Operators want to put a thermometer into the hot top oil of a sealed transformer, and to change it without letting oil out or air in. Design the dry pocket for it.

It sits in an 18.5 mm hole in the tank's cover, which is 5 mm of mild steel. Datum: the cover's top face. The thermometer's stem is up to 11.5 mm thick and should stand at least 60 mm deep in the oil. Live parts at 231 V begin 94 mm below the datum, so nothing may reach that far. At the top a plug M16 × 1.5 with a 12 mm shank, the lower 9 mm of it threaded, shuts the pocket; its hexagon is 27 mm across flats. Oil pressure is 0.25 bar at most, oil temperature up to 100 °C. Outdoors. 1,500 a year.

To keep the oil in for good, the pocket is one piece with a closed end, turned from a mild steel bar that welds to the cover.

The well is 18 mm thick, which drops into the cover's hole with 0.5 mm of play, and ends 85 mm below the top face: 80 mm in the oil and 9 mm above the live parts. Its 12 mm bore takes the stem and leaves a 3 mm wall, ample for 0.25 bar. The bore stops 7 mm above the end, and the drill's point still leaves 3.4 mm there.

A head of 27 mm, as wide as the plug's hexagon, rests on the cover and carries the weld. It stands 28 mm high, so the M16 × 1.5 thread, 15 mm deep, lies well above the weld's heat and above standing rain. The head flares to 33 mm at its foot.

The part in build123d (millimetres):

```python
"""Thermometer pocket."""

from build123d import *

FINE = 1.5
DRILL_POINT = 0.3  # its length, as a share of the drill's diameter
BEAD, BEAD_LAND = 3, 0.5  # the flare at the foot of a welded boss
POCKET_D = 27
POCKET_H = 28
WELL_D, WELL_BORE, WELL_L, POCKET_THREAD = 18, 12, 85, 16
WELL_FLOOR = 7
POCKET_THREAD_L = 15
POCKET_CORE_L = 18


def profile(plane, *corners):
    """A closed outline through corners (u, v), or (u, v, radius) where it is rounded."""
    with BuildSketch(plane) as outline:
        Polygon(*[corner[:2] for corner in corners], align=None)
        for u, v, radius in (corner for corner in corners if len(corner) == 3):
            fillet(outline.vertices().sort_by_distance((u, v, 0))[0], radius)
    return outline.sketch


def turned(*corners):
    """A round piece from its half section (r, z)."""
    with BuildPart() as piece:
        revolve(profile(Plane.XZ, *corners), Axis.Z)
    return piece.part


def drilled(d, depth):
    """A blind hole from z = 0 down, with the drill's point."""
    return turned((0, 0), (d / 2, 0), (d / 2, -depth), (0, -depth - DRILL_POINT * d))


well, r = WELL_D / 2, POCKET_D / 2
with BuildPart() as piece:
    revolve(profile(Plane.XZ, (0, -WELL_L), (well - 1, -WELL_L), (well, 1 - WELL_L), (well, 0), (r + BEAD, 0), (r + BEAD, BEAD_LAND), (r, BEAD), (r, POCKET_H), (0, POCKET_H)), Axis.Z)
    with Locations((0, 0, POCKET_H)):
        add(drilled(WELL_BORE, POCKET_H + WELL_L - WELL_FLOOR), mode=Mode.SUBTRACT)
        add(drilled(POCKET_THREAD - FINE, POCKET_CORE_L), mode=Mode.SUBTRACT)
        Hole(POCKET_THREAD / 2, POCKET_THREAD_L)

result = piece.part
```
